A pinned cylinder plucks this piece to play tunes over nearly three octaves: 36 notes, a semitone apart, from 392 Hz, at 1.4 mm spacing. The tips form a straight line parallel to the cylinder; each pin lifts a tip by about 0.5 mm and lets go. Two stiff brass clamps, soft-soldered to the back so that the steel keeps its temper, hold it from above and below. Measured behind the tips and along from the lowest note, three M2.5 screws pass at (32.2, 4.2), (23.4, 24.5) and (17.5, 44.8) mm, and 2.5 mm pins at (28.8, 11.2) and (19.3, 37.8) mm. The assembly must shift slightly on its screws when it is set to the cylinder. We make 150 a year.

Each note is a steel tongue fixed at one end, whose pitch is about 825,000 × thickness / length² in millimetres. In 0.38 mm strip the lowest note, 392 Hz, needs 28.3 mm and the highest, 2,960 Hz, needs 10.3 mm. Both fit in front of the given screws. The roots therefore lie on a curve, and the solid back follows it.

Teeth 0.9 mm wide leave 0.5 mm gaps at the 1.4 mm spacing. The shortest is stressed most: 1.5 × 210,000 × 0.38 × 0.5 / 10.3² ≈ 565 MPa, easy for hardened spring steel.

The comb is laser-cut from strip that is already hardened, so no heat treatment can warp the thin teeth. Final tuning is by stoning. The screw holes are 3.4 mm, which gives the M2.5 screws room for setting. The pin holes are 2.6 mm, since the pins keep comb and clamps together.

CAD program (CadQuery, mm):

```python
"""Comb. The tips lie at x = 17.7 and the back toward -x; the lowest note is at y = -40, and the underside, which the pins pluck, at z = 0."""

from math import asin, degrees, radians, sqrt, tan
import cadquery as cq

SHIM = 0.38
THICK_SHEET = 2.28
STEADY_PIN = (2.5, 4)
CAM_AT = (30, 48)
TEETH, TOOTH_PITCH, TOOTH_GAP, COMB_T, LOWEST_HZ, FIRST_TOOTH_Y = 36, 1.4, 0.5, SHIM, 392, -40
BAR_SPEED = 825_000  # a steel tooth sounds at this x thickness / length squared; the tuner stones each to pitch once the comb is soldered up
CYLINDER_D = 25.4
PIN_OUT = 0.9
BED_W = 12
BED_RISE, PLUCK, COMB_HOLE = 3, 0.22, 3.4  # above the axis the pins draw away, and lift a tooth by 0.5; wide holes let the comb, with its clamps, be set to them
COMB_RISE = BED_RISE + THICK_SHEET


def steps(start, end, count):
    return [start + (end - start) * k / (count - 1) for k in range(count)]


COMB_ANGLE = degrees(asin(COMB_RISE / (CYLINDER_D / 2 + PIN_OUT)))
COMB_TIP = CAM_AT[0] - COMB_RISE / tan(radians(COMB_ANGLE)) + PLUCK


def tooth(k):
    """Place along the cylinder, pitch, and x of the root."""
    hertz = LOWEST_HZ * 2 ** (k / 12)
    return FIRST_TOOTH_Y + k * TOOTH_PITCH, hertz, COMB_TIP - sqrt(BAR_SPEED * COMB_T / hertz)


COMB_SCREWS, COMB_PINS = ([(tooth(k)[2] - 0.3 - BED_W / 2, tooth(k)[0]) for k in teeth] for teeth in ((3, 17.5, 32), (8, 27)))


def comb_back():
    """Its front edge runs through the root of every tooth."""
    edge, heel = ([(tooth(k)[2] - back, tooth(k)[0]) for k in steps(-1.5, TEETH + 0.5, 9)] for back in (0, BED_W - 1))
    heel.reverse()
    outline = cq.Workplane("XY").moveTo(*edge[0])
    for k in range(0, 8, 2):
        outline = outline.threePointArc(edge[k + 1], edge[k + 2])
    outline = outline.lineTo(*heel[0])
    for k in range(0, 8, 2):
        outline = outline.threePointArc(heel[k + 1], heel[k + 2])
    return outline.close()


teeth = cq.Workplane("XY")
for y, _, root in map(tooth, range(TEETH)):
    length = COMB_TIP - root + 1
    teeth = teeth.moveTo(COMB_TIP - length / 2, y).rect(length, TOOTH_PITCH - TOOTH_GAP)

comb = comb_back().extrude(COMB_T).union(teeth.extrude(COMB_T))
for places, d in ((COMB_SCREWS, COMB_HOLE), (COMB_PINS, STEADY_PIN[0] + 0.1)):
    comb = comb.cut(cq.Workplane("XY").pushPoints(places).circle(d / 2).extrude(COMB_T))

result = comb
```
